A robot joint is held to the next link by 18 radial screws that would otherwise collect dirt and catch sleeves. A removable cover has to hide them. Heights are from the foot of its seat.

- The seat is a Ø106 cylinder with a step at its foot.
- The screws lie 4.6 mm up; their heads are Ø7.5 and sit 0.2 mm below the seat.
- A turning housing begins 8.5 mm up and must never touch the cover.
- The outside must stay within the housing's Ø110.
- It comes off and goes back by hand, without tools, at every service.
- Oil mist and splashes; the seal against water is elsewhere.
- 2,000 a year.

An elastic ring needs no fastener, so this is a compression-moulded silicone band.

On its seat it is 8 mm wide, which leaves 0.5 mm to the turning housing. That covers the screws' sockets and all but the top 0.4 mm of their heads; a wider band would risk rubbing.

The bore is Ø102, 4 mm smaller than the seat, so a cold band is stretched by 3.9%. A bore only 0.8 mm smaller would be too little to keep it put. Silicone grows by about 0.025% per kelvin, so a joint that warms by 30 K takes 0.7 mm of the stretch. The mould's tolerance, half a millimetre or more at this size, or a little swelling in oil would take the rest, and a loose band can creep up against the turning housing. Of the 4 mm, 30 K and half a millimetre of tolerance leave 2.8 mm.

The model shows the band as moulded: 1.4 mm thick, Ø104.8 outside and 8.15 mm wide. The stretch narrows it to 8 mm. On its seat its outside grows to about Ø108.8, still inside the Ø110 limit. Both outer edges are broken by 0.3 mm.

CAD program (build123d, mm):

```python
"""Large band."""

from dataclasses import dataclass
from build123d import *

COLLAR_WALL = 4
BAND_WIDTH, BAND_THICKNESS = 8.15, 1.4  # as moulded; stretched on its seat the band is 8 wide
BAND_WALL = 1
BAND_GRIP = 2  # a side: warmth, mould tolerance and swelling must not use it up
STEP_IN = {3: 7.5, 4: 8.5}
FELT_WIDTH = 2
NOSE = 3.5
TIP_GAP = 0.2


@dataclass(frozen=True)
class Seam:
    r: float  # outside
    screws: int  # their friction alone bears the peak moment: 460 to 490 N on the worst M4, 280 N on the worst M3
    thread: int

    groove = property(lambda s: s.r - BAND_WALL)
    bore = property(lambda s: s.groove - COLLAR_WALL)
    felt = property(lambda s: (s.groove - FELT_WIDTH, s.groove))
    step = property(lambda s: STEP_IN[s.thread])
    depth = property(lambda s: s.step + NOSE)
    tube_tip = property(lambda s: s.depth - TIP_GAP)
    angles = property(lambda s: [(k + 0.5) * 360 / s.screws for k in range(s.screws)])


LARGE_SEAM = Seam(54, 18, 4)


def chamfered(points):
    """An outline of (r, z) corners; a third value breaks that corner by so much."""
    out = []
    for k, (r, z, *edge) in enumerate(points):
        if not edge:
            out.append((r, z))
            continue
        for other in (points[k - 1], points[(k + 1) % len(points)]):
            step = (Vector(other[:2]) - Vector(r, z)).normalized() * edge[0]
            out.append((r + step.X, z + step.Y))
    return out


def half_section(points):
    with BuildSketch(Plane.XZ) as sketch:
        Polygon(*chamfered(points), align=None)
    return sketch.sketch


seam = LARGE_SEAM
width = BAND_WIDTH
bore = seam.groove - BAND_GRIP
outside = bore + BAND_THICKNESS

with BuildPart() as band:
    revolve(half_section([(bore, 0), (outside, 0, 0.3), (outside, width, 0.3), (bore, width)]), Axis.Z)

result = band.part
```
